- A second support for a drone's diagonal rotor arm, between the hub and the hull's edge.
- Arm: a 100 mm round tube, pushed in lengthwise from outside at assembly. Its axis is 64 mm above the deck.
- Deck: a flat 4 mm plate. It has two 9 mm holes, 60 mm to either side of the arm's axis, reached from below.
- Load: the rotors lift 3.1 kN at 2,400 mm from the hub's centre. The arm is held in a socket centred at 290 mm, and this part stands at 720 mm. It must hold the tube down against as much as 3.1 x 2,110 / 430 = 15 kN.
- The tube is gripped in its socket; here it only needs guiding.
- Under the roof, but damp. 40 a year.

Since the tube comes in endways, the saddle can be a closed ring, which needs no cap and no clamp screws. I mill it from 20 mm 6061-T6 plate, with profile and bore in one set-up.

The bore is 100.5 mm, so the tube slides through and settles in its socket first. The ring is 120 mm outside, leaving walls of 9.75 mm. The 15 kN pulls on both sides: 15,000 / (2 x 9.75 x 20) = 38 MPa. The ring also bends, depending on how the tube beds in it, and that needs a load test.

A foot 144 mm long and 26 high joins the ring to the deck. Its M8 threads stand at 60 mm, just outside the middle of the ring's wall at 55 mm, so the pull runs almost straight down into the screws. They are 18 mm deep, over twice the diameter, because aluminium threads carry 7.5 kN each. Fillets of 6.5 mm ease the corners where ring and foot meet.

The model, in build123d:

```python
"""Arm saddle. The arm's axis is the z axis, y points up, and the deck's top lies at y = -64."""

from build123d import *

ARM_BORE = 100.3
SOCKET_FLAT = 64
DECK_TOP = -SOCKET_FLAT
SADDLE_T = 20
SADDLE_D = 120
SADDLE_FOOT = (144, 26)
SADDLE_SCREW_Y = 60
SADDLE_THREAD = 18
PITCH = {3: 0.5, 4: 0.7, 5: 0.8, 6: 1, 8: 1.25, 10: 1.5, 20: 2.5}
DOWN = (Align.CENTER, Align.CENTER, Align.MAX)
SIDES = (-1, 1)


def at(x, y, z, axis=(0, 0, 1)):
    """A place whose z points along axis: out of a hole, or toward a screw's head."""
    return Plane((x, y, z), z_dir=axis).location


def bore(places, d, depth):
    """Holes that go in from each place, against its z."""
    with Locations(*places):
        Cylinder(d / 2, depth, align=DOWN, mode=Mode.SUBTRACT)


def tap(places, d, depth):
    """Blind threads, with the tap drill two pitches deeper."""
    bore(places, d, depth)
    bore(places, d - PITCH[d], depth + 2 * PITCH[d])


def punch(points, d):
    with Locations(*points):
        Circle(d / 2, mode=Mode.SUBTRACT)


with BuildPart() as saddle:
    with BuildSketch() as outline:
        Circle(SADDLE_D / 2)
        with Locations((0, DECK_TOP + SADDLE_FOOT[1] / 2)):
            RectangleRounded(*SADDLE_FOOT, 2)
        fillet([v for v in outline.vertices() if abs(Vector(v).length - SADDLE_D / 2) < 0.01 and v.Y < -1], 6.5)
        punch([(0, 0)], ARM_BORE + 0.2)
    extrude(amount=SADDLE_T)
    tap([at(side * SADDLE_SCREW_Y, DECK_TOP, SADDLE_T / 2, (0, -1, 0)) for side in SIDES], 8, SADDLE_THREAD)

result = saddle.part
```
